A gripper for tableware and food closes by air pressure in soft fingers. Design one finger. Datum: the air port's axis at the holder's lower face, x away from the work, z up.

- Holder passage: x = -10.1 to 8.1, y = ±21.1, corners 2.6 mm on the work side and 7.1 mm behind.
- The passage widens to x = -13.6 to 11.6, y = ±24.6 between z = 10.3 and 13.5, corners 8 mm on the work side and 10.6 mm behind. A flat cap closes it at 13.5 and must seal there.
- A spigot on the cap fills x = -4.9 to 5.7, y = ±17.8 down to z = 5.5, corners 1.6 mm on the work side and 5.1 mm behind, and brings the air.
- Pressure from -70 to +100 kPa: curl toward the work under pressure, hang straight when vented, 80 cycles a minute.
- Wanted push: 18 N on the work, about 50 mm down.
- At most 85 mm below the holder and 60 mm wide.
- Food contact; 800 a year.

Bending without a hinge needs one side that stretches and one that doesn't. The back has four hollow ridges at 14.5 mm pitch with 2 mm walls, which unfold under pressure. The pad facing the work is 4 mm thick and keeps its length. Below the holder the finger is 72 mm long, 50 mm wide and 31.5 mm thick, with a wedge tip and low ribs across the pad.

It is moulded straight in food-grade silicone, so it opens when vented. The core's fins must come out through the valleys, which stretches them by 55%; silicone allows that. The chamber's corners at the pad have a 1.5 mm radius against tearing.

A lip, 2.5 mm wide and 3.8 mm thick, lies in the 3.2 mm pocket, and the cap squeezes it by 16% to seal. The mouth is 0.1 mm tight on the spigot all round.

I estimate some 27.5 N on round work and 18.8 N on a straight wall, so the straight wall has 0.8 N to spare. The ridges' height is set by that wall: with ridges 3 mm lower the air's moment about the pad would be about a fifth smaller, and the push there only 15 N, 3 N short. Push and life are still to be tested.

CAD program (CadQuery, mm):

```python
"""Finger. The origin lies on the air port's axis, 26 mm above the holder's lower face; x points away from the work and z up."""

import cadquery as cq
from math import acos, atan2, copysign, cos, degrees, radians, sin

EDGE = 0.3  # the fillet at the chamber's end is so much smaller than CHAMBER_R
PLATE_T = 5
PAD_X = -10  # the finger's inner face, from its air port
BASE_H = 21
CAP_H = 7.5
SEAM_Z = -PLATE_T - CAP_H
ROOT_Z = -PLATE_T - BASE_H
FINGER_L, FINGER_W, FINGER_T, TIP_W = 72, 50, 31.5, 34  # the thickness sets the ridges' height, and so the push
NECK_W, NECK_T, NECK_PAD_R, NECK_BACK_R, NECK_FREE = 42, 18, 2.5, 7, 3
PAD_T, PAD_STEP, PAD_EDGE_R = 4, 1.2, 0.8
WALL, SIDE_WALL, CHAMBER_R = 2, 2.8, 1.5  # the walls set the finger's stiffness and stretch off the core; the chamber's corners at the pad are round against tearing
LIP_OUT = 2.5
LIP_T = 3.8
LIP_SQUEEZE = 0.6
RIDGES, RIDGE_PITCH, CREST_R, VALLEY_R, SIDE_SHARE = 4, 14.5, 3.8, 1.5, 0.85
ROOT, CREST, VALLEY = (16.4, 41, 7), (FINGER_T - PAD_STEP, 48, 8), (12, 43, 6)
FOLDS = [(k * RIDGE_PITCH / 2, *fold) for k, fold in enumerate((ROOT, *(CREST, VALLEY) * RIDGES))]
FLANK_STEPS = (0, 0.03, 0.08, 0.16, 0.28, 0.42, 0.58, 0.72, 0.83, 0.91, 0.96, 1)  # sections from crest to valley
PAD_PLAN, PAD_PLAN_R = ((1, 40), (6, FINGER_W), (53, FINGER_W), (FINGER_L, TIP_W)), 3  # place, width
STEP_H, STEP_FROM, STEP_TO = 1, 8, 12  # the pad is thicker at the root
WEDGE = (FOLDS[-1], (59.5, 11.7, 42, 5.6), (61.5, 10.9, 40.6, 5), (65, 8.7, 37.8, 3.8), (68, 6.2, 35.2, 2.6), (71, 3.6, 31.5, 1.2))
TIP_ROOM_ROWS = 3  # the wedge is cored through so many of these rows, and ends round
RIBS = [(s, 34, 1.6) for s in (37.5, 44.5, 51.5)] + [(s, 26, 1.3) for s in (60, 63, 66, 69)]  # place, length, radius
RIB_H = 0.9


def lerp(a, b, t):
    return [u + (v - u) * t for u, v in zip(a, b)]


def heading(angle):
    return cq.Vector(cos(radians(angle)), sin(radians(angle)))


def on_pad(s, h=0):
    """The point (x, z) that lies s down the finger's pad and h behind its face."""
    return cq.Vector(PAD_X + PAD_STEP + h, ROOT_Z - s)


def d_outline(plane, x0, x1, width, pad_r, back_r):
    """The finger's section: small corners at the pad, round ones at the back."""
    y = width / 2
    back, pad = cq.Vector(x1 - back_r, y - back_r), cq.Vector(x0 + pad_r, y - pad_r)
    outline = (
        cq.Workplane(plane)
        .moveTo(pad.x, -y)
        .lineTo(back.x, -y)
        .threePointArc((back.x + back_r * cos(radians(45)), -back.y - back_r * sin(radians(45))), (x1, -back.y))
        .lineTo(x1, back.y)
        .threePointArc((back.x + back_r * cos(radians(45)), back.y + back_r * sin(radians(45))), (back.x, y))
        .lineTo(pad.x, y)
    )
    if pad_r:
        outline = (
            outline.threePointArc((pad.x - pad_r * cos(radians(45)), pad.y + pad_r * sin(radians(45))), (x0, pad.y))
            .lineTo(x0, -pad.y)
            .threePointArc((pad.x - pad_r * cos(radians(45)), -pad.y - pad_r * sin(radians(45))), (pad.x, -y))
        )
    return outline.close()


def neck_outline(z, out=0):
    return d_outline(cq.Plane.XY((0, 0, z)), PAD_X - out, PAD_X + NECK_T + out, NECK_W + 2 * out, NECK_PAD_R + out, NECK_BACK_R + out)


def mouth_outline(z):
    height, width, corner = ROOT
    return d_outline(cq.Plane.XY((0, 0, z)), on_pad(0, PAD_T).x, on_pad(0, height - WALL).x, width - 2 * SIDE_WALL, CHAMBER_R, corner - WALL)


def flank(crest, valley, wall, t):
    """The point at t along half a ridge from the side, wall inside the skin: a round crest, a straight flank and a round valley."""
    top, bottom = on_pad(crest[0], crest[1] - CREST_R), on_pad(valley[0], valley[1] + VALLEY_R)
    gap = bottom - top
    facing = degrees(atan2(gap.y, gap.x) + copysign(acos((CREST_R + VALLEY_R) / gap.Length), valley[0] - crest[0]))
    crest_r, valley_r = CREST_R - wall, VALLEY_R + wall
    start, end = top + heading(facing) * crest_r, bottom - heading(facing) * valley_r
    over, straight, under = radians(abs(facing)) * crest_r, (end - start).Length, radians(abs(facing)) * valley_r
    length = over + straight + under
    done = length * t
    if done < over:
        return top + heading(facing * done / over) * crest_r
    if done < over + straight:
        return start + (end - start) * ((done - over) / straight)
    return bottom - heading(facing * (length - done) / under) * valley_r


def finger_section(foot, top, width, pad_r, back_r):
    """A section across the finger, between two points of its side view."""
    way = cq.Vector(top.x - foot.x, 0, top.y - foot.y)
    plane = cq.Plane(origin=(foot.x, 0, foot.y), xDir=way, normal=way.cross(cq.Vector(0, 1, 0)))
    return d_outline(plane, 0, way.Length, width, pad_r, min(back_r, way.Length - pad_r - 0.3)).val()


def bellows(wall, side_wall, floor, pad_r):
    """The four ridges, a wall inside the skin, down to floor behind the pad's face."""
    ridges = cq.Workplane()
    for k, pair in enumerate(zip(FOLDS, FOLDS[1:])):
        crest, valley = pair if k % 2 else pair[::-1]
        sections = []
        for t in FLANK_STEPS:
            side = min(t / SIDE_SHARE, 1)  # the ridge runs round the sides, with a flat web to the next
            width, corner = lerp(crest[2:], valley[2:], side * side * (3 - 2 * side))
            foot = on_pad(crest[0] + (valley[0] - crest[0]) * t, floor)
            sections.append(finger_section(foot, flank(crest, valley, wall, t), width - 2 * side_wall, pad_r, corner - wall))
        ridges = ridges.union(cq.Solid.makeLoft(sections if k % 2 else sections[::-1]))
    return ridges


def wedge(rows, wall, side_wall, floor, pad_r):
    sections = [
        finger_section(on_pad(s, floor), on_pad(s, height - wall), width - 2 * side_wall, pad_r, corner - wall)
        for s, height, width, corner in rows
    ]
    return cq.Workplane(obj=cq.Solid.makeLoft(sections))


def finger_pad():
    """The flat wall that grips, and that keeps its length while the ridges unfold."""
    plan = [(side * width / 2, ROOT_Z - s) for side in (1, -1) for s, width in PAD_PLAN[::-side]]
    step = (
        cq.Workplane("XZ")
        .polyline([on_pad(STEP_FROM, -STEP_H), on_pad(FINGER_L, -STEP_H), on_pad(FINGER_L), on_pad(STEP_TO)])
        .close()
        .extrude(FINGER_W, both=True)
    )
    return (
        cq.Workplane("YZ", origin=(on_pad(0, PAD_T).x, 0, 0))
        .polyline(plan)
        .close()
        .extrude(-PAD_T - STEP_H)
        .edges("|X and (not >Z)")
        .fillet(PAD_PLAN_R)
        .cut(step)
        .edges("(not (|X or |Y)) or (|Y and <Z)")
        .fillet(PAD_EDGE_R)
    )


def rib(s, length, radius):
    at = on_pad(s, radius - RIB_H)
    end = cq.Vector(0, length / 2 - radius)
    return (
        cq.Workplane("XY", origin=(at.x, 0, at.y))
        .moveTo(0, -length / 2)
        .threePointArc(heading(-45) * radius - end, (radius, -end.y))
        .lineTo(radius, end.y)
        .threePointArc(heading(45) * radius + end, (0, length / 2))
        .close()
        .revolve(360, (0, 0, 0), (0, 1, 0))
    )


def finger_skin():
    """The finger's outside, as one solid."""
    skin = (
        bellows(0, 0, PAD_T / 2, 0)
        .union(wedge(WEDGE, 0, 0, PAD_T / 2, 0))
        .union(neck_outline(SEAM_Z).extrude(ROOT_Z - SEAM_Z - NECK_FREE))
        .union(finger_pad())
        .union(neck_outline(SEAM_Z + LIP_SQUEEZE, LIP_OUT).extrude(-LIP_T))
    )
    for s, length, radius in RIBS:
        skin = skin.union(rib(s, length, radius))
    return skin


def finger_chamber():
    """The air space: one chamber in each ridge, joined along the pad. It runs from the mouth to the tip without a step or a sharp corner"""
    tip_room = (
        wedge(WEDGE[:TIP_ROOM_ROWS], WALL, SIDE_WALL, PAD_T, CHAMBER_R)
        .faces("<Z")
        .edges()
        .fillet(CHAMBER_R - EDGE)
    )
    return (
        mouth_outline(ROOT_Z)
        .extrude(SEAM_Z - ROOT_Z + LIP_T)
        .union(bellows(WALL, SIDE_WALL, PAD_T, CHAMBER_R))
        .union(tip_room)
    )


result = finger_skin().cut(finger_chamber())
```
